The moving deck of a laser gantry's carriage (100 a year) ties together, in mm from its underside's centre, X along the beam: four guide blocks, 34 wide, at (±115,±50), with M4 on a 26 square and grease ports at X ±140.2; a coil, M5 at X ±22 and ±66, Y ±15; two strikers, M5 at (±114,±12), each with a hole for a 6 mm pin at (±114,0); a read head, M3 at (±9,69.5); a limit flag, M3 at (±12,-72.5); and 12 mm side plates, M5 at X ±35 and ±120, Y ±96. On top sit a bar, M5 at (0,±85); cover lips, M4 at X ±155, Y 0 and ±75; a board, M3 at (-76,-62) and (-40,-62); its hood, M3 at (-94,-72) and (-22,-72); a cable clamp, M4 at (-123,26) and (-59,26); and an M4 earth screw at (-80,60). Magnets pull the coil with 1.1 kN across 0.8 mm; buffers hit the strikers with 1.2 kN.

Nearly everything on the carriage bolts to this plate, so it is one flat piece, 326 x 204 x 14 mm, milled from 6061 and anodised.

The magnets' pull sets the stiffness. Taken as a strip over the 230 mm between guide blocks, the plate sags about 0.06 mm under 1.1 kN, little against an air gap of 0.8. The 14 mm also sinks the M5 heads that go in from above: 8 mm stays under each head, and the head takes 5.

Screws for what hangs below go in from above, so those parts can be fitted on the bench. The bar is the exception; its screws come from below into its groove. They keep 12 mm under the head, so their heads stand 3 mm out of the underside.

Two pins under the plate give the blocks of one rail an edge to lie against, which sets the carriage square to the beam. Their holes are reamed to 5.98 mm, because they hang free and only the fit holds them. A further pin at each striker takes the buffer's push. Grease nipples screw in directly over the blocks' ports.

The part in CadQuery (millimetres):

```python
"""X saddle."""

import cadquery as cq

PITCH = {3: 0.5, 4: 0.7, 5: 0.8, 6: 1, 8: 1.25, 16: 1.5, 20: 1.5}
CLEAR = {3: 3.4, 4: 4.5, 5: 5.5, 6: 6.6, 8: 9}  # ISO 273 medium
SINK = {3: 6, 4: 8, 5: 9.5, 6: 11, 8: 15}  # counterbores for ISO 4762
BREAK = 0.5  # edge break and lead-in
DOWEL = 6
DOWEL_DEEP = 6.3
DOWEL_BLIND = 8
DOWEL_TIGHT = 5.98  # undersize reamer, for an m6 pin that only its fit holds


def grid(xs, ys):
    return [(x, y) for x in xs for y in ys]


def pair(half):
    return (-half, half)


def row(pitch, count, middle=0):
    return [middle + pitch * (k - (count - 1) / 2) for k in range(count)]


# profile rail 15
X_GUIDE_TOTAL = 28
X_GUIDE_WIDE = 34
X_GUIDE_LONG = 61.4
X_GUIDE_BODY = 39.4
X_GUIDE_ALONG = 26
X_GUIDE_ACROSS = 26
COIL_ALONG = row(44, 4)
COIL_ACROSS = pair(15)
COIL_GRIP = 8
STRIKER_AT = 114
STRIKER_SCREWS = pair(12)
VANE_SCREWS = pair(12)
READER_SCREWS = pair(9)
BOARD_HOLES = [(-18, 10), (18, 10)]
FRAME_LIP_SCREW = 8
X_WIDE = 204
X_HIGH = 96
BEAM_SEAT = 54
X_RAILS = pair(50)
X_BLOCKS = pair(115)
X_SCALE = 69.5
X_SENSORS = -72.5
X_DATUM_PINS = [(x, X_RAILS[1] - (X_GUIDE_WIDE + DOWEL) / 2) for x in X_BLOCKS]  # the blocks of the datum rail lie against them
TOP_PORT = (X_GUIDE_BODY + X_GUIDE_LONG) / 4
NIPPLES = grid(pair(X_BLOCKS[1] + TOP_PORT), X_RAILS)
X_DECK = BEAM_SEAT + X_GUIDE_TOTAL
SADDLE_L = 326
SADDLE_T = X_HIGH - X_DECK
CHEEK_T = 12
CHEEK_SCREWS = (-120, -35, 35, 120)
X_LIP_SCREWS = row(75, 3)
BAR_SCREWS = pair(85)
Z_BOARD = (-58, -72)
HOOD_SCREWS = pair(36)
SADDLE_STUD = (-80, 60)
KEEPER_X = -91
KEEPER_Y = 26
KEEPER_SCREWS = [(x, KEEPER_Y) for x in row(64, 2, KEEPER_X)]


def dowelled(points, d=DOWEL):
    """Blind holes from below, reamed part of the way: the step stops the dowel from going deeper."""
    drill = (DOWEL - 0.2) / 2
    bore = (
        cq.Workplane("XZ")
        .polyline([
            (0, 0),
            (d / 2 + BREAK, 0),
            (d / 2, BREAK),
            (d / 2, DOWEL_DEEP),
            (drill, DOWEL_DEEP),
            (drill, DOWEL_BLIND),
            (0, DOWEL_BLIND),
        ])
        .close()
        .revolve(360, (0, 0), (0, 1))
        .val()
    )
    return cq.Workplane("XY").pushPoints(points).eachpoint(lambda loc: bore.moved(loc))


BLOCK_SPOTS = [
    (x + dx, y + dy)
    for x, y in grid(X_BLOCKS, X_RAILS)
    for dx, dy in grid(row(X_GUIDE_ALONG, 2), row(X_GUIDE_ACROSS, 2))
]
COIL_SPOTS = grid(COIL_ALONG, COIL_ACROSS)
STRIKER_SPOTS = grid(pair(STRIKER_AT), STRIKER_SCREWS)
STRIKER_PINS = [(x, 0) for x in pair(STRIKER_AT)]
CHEEK_SPOTS = grid(CHEEK_SCREWS, row(X_WIDE - CHEEK_T, 2))
SENSOR_SPOTS = grid(READER_SCREWS, [X_SCALE]) + grid(VANE_SCREWS, [X_SENSORS])
BOARD_SPOTS = [(Z_BOARD[0] + x, Z_BOARD[1] + y) for x, y in BOARD_HOLES + [(x, 0) for x in HOOD_SCREWS]]
LIP_SPOTS = grid(pair(SADDLE_L / 2 - FRAME_LIP_SCREW), X_LIP_SCREWS)

saddle = (
    cq.Workplane("XY")
    .box(SADDLE_L, X_WIDE, SADDLE_T, centered=(True, True, False))
    .faces("<Z or >Z")
    .edges()
    .chamfer(BREAK)
)

# clearance holes, counterbored from above
saddle = (
    saddle.faces(">Z")
    .workplane(origin=(0, 0, SADDLE_T))
    .pushPoints(BLOCK_SPOTS)
    .cboreHole(CLEAR[4], SINK[4], SADDLE_T - 8)
    .pushPoints(COIL_SPOTS + STRIKER_SPOTS + CHEEK_SPOTS)
    .cboreHole(CLEAR[5], SINK[5], SADDLE_T - COIL_GRIP)
    .pushPoints(SENSOR_SPOTS)
    .cboreHole(CLEAR[3], SINK[3], SADDLE_T - 5)
)

saddle = saddle.cut(dowelled(STRIKER_PINS)).cut(dowelled(X_DATUM_PINS, DOWEL_TIGHT))

# the bar's screws come from below
saddle = (
    saddle.faces("<Z")
    .workplane(origin=(0, 0, 0))
    .pushPoints(grid([0], BAR_SCREWS))
    .cboreHole(CLEAR[5], SINK[5], SADDLE_T - 12)
)

# threads at the major diameter; the blind ones are drilled three pitches deeper
saddle = (
    saddle.faces(">Z")
    .workplane(origin=(0, 0, SADDLE_T))
    .pushPoints(NIPPLES)
    .hole(6)
    .pushPoints(BOARD_SPOTS)
    .cboreHole(3 - PITCH[3], 3, 7.5, 7.5 + 3 * PITCH[3])
    .pushPoints([SADDLE_STUD] + KEEPER_SCREWS + LIP_SPOTS)
    .hole(4)
)

result = saddle
```
